A pool-cleaning robot strikes steps and ladder feet with its lower corners. This guard covers the rear right corner and, turned half round, the front left one.

Datum: floor below the robot's centre; x to the right, y rearward, z up, in mm.

- Seat on the side cover: flat face at x 205, with 2.3 mm screw pilots at (y, z) = (131, 58) and (124, 32); it ends at y 172 at the rear and z 25.5 at the bottom, with a 24 mm radius between
- Notch in the cover, at the seat: front edge from y 110.7 at the floor to y 115.7 at z 72.3; top edge falls from there to z 69.3 at y 220; 20 mm radius between them; all edges open outward by 1°
- Cover's outer face: x 215
- Hide the axle's screw, an 8 mm head at (150, 45) that reaches x 209.1
- Keep clear of the wheel's space, inboard of x 195
- Impact: 17 kg at 0.25 m/s
- Sun, chlorinated water
- 40,000 a year

The blow is ½ x 17 kg x (0.25 m/s)² = 0.5 J, which a flexible skin softens by bending. TPU does that and can be injection moulded as a hollow shell with 2.5 mm walls. It must be a polyether grade with a UV stabiliser, as pool water breaks down polyester TPU and the sun makes unprotected grades brittle.

The shell wraps the corner in a curve, so it slides off an edge instead of catching. Inside, it clears the axle's screw head by nearly 4 mm, which gives the wall room to bend.

That room takes only a small part of the blow. At a modulus of about 50 MPa, a 45 mm square of the wall, held at two opposite edges, resists with 16 x 50 MPa x 45 mm x (2.5 mm)³ / (45 mm)³ = 6.2 N/mm. Bending by 3.8 mm then absorbs ½ x 6.2 N/mm x (3.8 mm)² = 45 N mm, or about 0.05 J. A full blow square on the side pushes the wall onto the screw head, which passes the rest to the axle. Before series production, a fitted guard must be struck there with 0.5 J, and neither it nor the axle's mounting may crack.

A 6 mm round bead runs along the top and partway down the front edge, and reaches x 218, 3 mm outside the side cover, so it touches first. A small gusset supports it from below.

Two bosses reach down to the seat. Each leaves a 2 mm floor under a screw head that lies sunk in a 6 mm well.

CAD program (CadQuery, mm):

```python
"""Bumper B."""

import math
import cadquery as cq

WALL = 2.5
DRAFT = 1
HALF_WIDTH = 215
CLEAR = {2.9: 3.4, 3.5: 4.2, 4.2: 5}
SILL_Z = 23
ARCH_X = 195
BUMPER_Y, BUMPER_TIP, BUMPER_Z0, BUMPER_Z1 = 112, 183, 21, 72
BUMPER_SEAT = 205
BUMPER_SCREWS = [(131, 58), (124, 32)]


def tan(angle):
    return math.tan(math.radians(angle))


def outline(corners, inset=0):
    """A closed wire through corners (x, y, radius), counterclockwise, moved in by inset."""
    points = [cq.Vector(x, y) for x, y, _ in corners]
    turns = []
    for k, p in enumerate(points):
        u, v = (p - points[k - 1]).normalized(), (points[(k + 1) % len(points)] - p).normalized()
        inward = cq.Vector(-u.y - v.y, u.x + v.x).normalized()
        half = u.getAngle(v) / 2
        p, r = p + inward * (inset / math.cos(half)), corners[k][2] - inset
        turns.append((p - u * (r * math.tan(half)), p + inward * (r * (1 / math.cos(half) - 1)), p + v * (r * math.tan(half))))
    edges = []
    for (a, m, b), following in zip(turns, turns[1:] + turns[:1]):
        edges.append(cq.Edge.makeThreePointArc(a, m, b))
        edges.append(cq.Edge.makeLine(b, following[0]))
    return cq.Wire.assembleEdges(edges)


def side(x):
    """A workplane for sketches (y, z), extruded toward +x."""
    return cq.Workplane("YZ", origin=(x, 0, 0))


def bumper_body(wall=0):
    """The rear right bumper, which rounds the body's corner."""
    wires = []
    for a in range(0, 91, 18):  # across the rounded corner
        x = ARCH_X - 1 + (HALF_WIDTH + 1.5 - ARCH_X - wall) * math.sin(math.radians(a * 0.95))
        fall = 1 - math.cos(math.radians(a * 0.95))
        tip, low = BUMPER_TIP - 27 * fall**1.6 - a / 180, BUMPER_Z0 + 4 * fall**3 + a / 180
        corners = [
            (BUMPER_Y, low, 3 + wall),
            (tip, low, 30 - 8 * fall),
            (tip, BUMPER_Z1 - 2, 3 + wall),
            (BUMPER_Y + 4, BUMPER_Z1, 20 - 3 * fall),
        ]
        wires.append(outline(corners, wall + (x - ARCH_X) * tan(DRAFT)).moved(side(x).plane.location))
    return cq.Workplane(obj=cq.Solid.makeLoft(wires))


def bumper_clearance():
    """Where the side cover's seat lies behind the bumper."""
    return (
        side(180)
        .moveTo(100, SILL_Z + 2)
        .lineTo(173 - 24, SILL_Z + 2)
        .tangentArcPoint((173, SILL_Z + 2 + 24), relative=False)
        .lineTo(173, BUMPER_Z1 + 8)
        .lineTo(100, BUMPER_Z1 + 8)
        .close()
        .extrude(BUMPER_SEAT - 180)
    )


def make_rear_bumper():
    points = [(ARCH_X - 3, 183, 66.4), (204, 181.5, 66.4), (212, 173, 66.6), (215.3, 155, 67), (215.3, 138, 67.6), (214.6, 124, 64), (213, 118.5, 53), (211, 117.5, 40)]
    path = cq.Edge.makeSpline([cq.Vector(*p) for p in points])
    bead = (
        cq.Workplane(cq.Plane(origin=path.positionAt(0), normal=path.tangentAt(0)))
        .circle(3)
        .sweep(path, transition="transformed")
    )
    gusset = side(212).center(157.5, 61).rect(3, 10).extrude(5, taper=3)  # gusset under the bead
    front = cq.Workplane().box(ARCH_X - 180, 110, 90, centered=False).translate((180, 90, 0))

    bosses = side(BUMPER_SEAT).pushPoints(BUMPER_SCREWS).circle(9.6 / 2).extrude(HALF_WIDTH - 1 - BUMPER_SEAT, taper=-DRAFT)
    heads = side(BUMPER_SEAT + 2).pushPoints(BUMPER_SCREWS).circle(6 / 2).extrude(225 - BUMPER_SEAT - 2, taper=-DRAFT)
    holes = side(200).pushPoints(BUMPER_SCREWS).circle(CLEAR[2.9] / 2).extrude(10)

    return (
        bumper_body()
        .union(bead)
        .union(gusset)
        .cut(bumper_body(WALL))
        .cut(bumper_clearance())
        .cut(front)
        .union(bosses)
        .cut(heads)
        .cut(holes)
    )


result = make_rear_bumper()
```
